Three posts tie a spinner's two frame plates and its ring gear into a cage, and each carries two freely turning gears. Take the ring's mid-plane as datum. The ring's lug is 3 mm thick with a 6.4 mm hole. Bearings of 6.35 mm bore, with 8.3 mm inner rings, sit from 3.75 to 8.51 mm on both sides. A loose 2.25 mm spacer fills the gap in front of the lug; behind it the gap is empty. Then come 1 mm shims and plates 3 mm thick, with 6.35 mm holes and M4 × 8 countersunk screws flush in their outer faces. Either screw must clamp its side without the other. A 100 N thumb, 39.5 mm from the hub, can bend the post with up to 4 N·m. Damp hands; 6,000 yearly.

For each screw to clamp alone, the post needs a fixed stop. I put a collar in the empty gap behind the lug, 8.2 mm across and 2.25 mm long. The front screw pulls plate, shim, inner ring, spacer and lug against one face of it; the rear screw pulls its own stack against the other.

The post is turned from stainless 303 at 6.33 mm, a slip fit in the bearings. It is 21.02 mm long, so each end enters its plate by 1 mm and stops 2 mm below the outer face. The screws therefore clamp the stack and not the post. A 5.5 mm mouth clears the screw's cone.

Both ends are tapped M4, 9 mm deep. Through the thread, 4 N·m gives 3,950 / 20.9 = 190 MPa, below the steel's yield of about 240 MPa. The clamped joints at the ends still need a test.

The part in OpenSCAD (millimetres):

```openscad
// Tip post.

$fn = 96;

bearing_bore = 6.35;
bearing_w = 4.762;
post_d = bearing_bore - 0.02; // slip fit in the R188
thread_d = 4;
tap_drill = 3.3;
ring_t = 3;
lead_in = 0.2;
spacer_d = 8.2;
spacer_l = 2.25;
shim_l = 1;
tip_gear_z = ring_t / 2 + spacer_l + bearing_w / 2;
frame_z = tip_gear_z + bearing_w / 2 + shim_l;
spigot = 1;
mouth_d = 5.5; // clears the cone of the screw's head
tap_l = 9;
tip_post_ends = [frame_z + spigot, -frame_z - spigot];
tip_collar = [-ring_t / 2, -ring_t / 2 - spacer_l]; // behind the ring: each screw clamps its own side against it
eps = 0.01;

module collar() {
    translate([0, 0, tip_collar[1]])
        cylinder(d = spacer_d, h = tip_collar[0] - tip_collar[1]);
}

module post() {
    length = tip_post_ends[0] - tip_post_ends[1];
    translate([0, 0, tip_post_ends[1]])
        hull() {
            cylinder(d = post_d - 2 * lead_in, h = length);
            translate([0, 0, lead_in])
                cylinder(d = post_d, h = length - 2 * lead_in);
        }
}

// Threaded hole with a 90 degree mouth, down from z = 0
module screw_hole() {
    translate([0, 0, -tap_l])
        cylinder(d = thread_d, h = tap_l + eps);
    translate([0, 0, -mouth_d / 2])
        cylinder(r1 = 0, r2 = mouth_d / 2 + eps, h = mouth_d / 2 + eps);
}

difference() {
    union() {
        post();
        collar();
    }
    translate([0, 0, tip_post_ends[1] - eps])
        cylinder(d = tap_drill, h = tip_post_ends[0] - tip_post_ends[1] + 2 * eps);
    translate([0, 0, tip_post_ends[0]])
        screw_hole();
    translate([0, 0, tip_post_ends[1]])
        mirror([0, 0, 1])
            screw_hole();
}
```
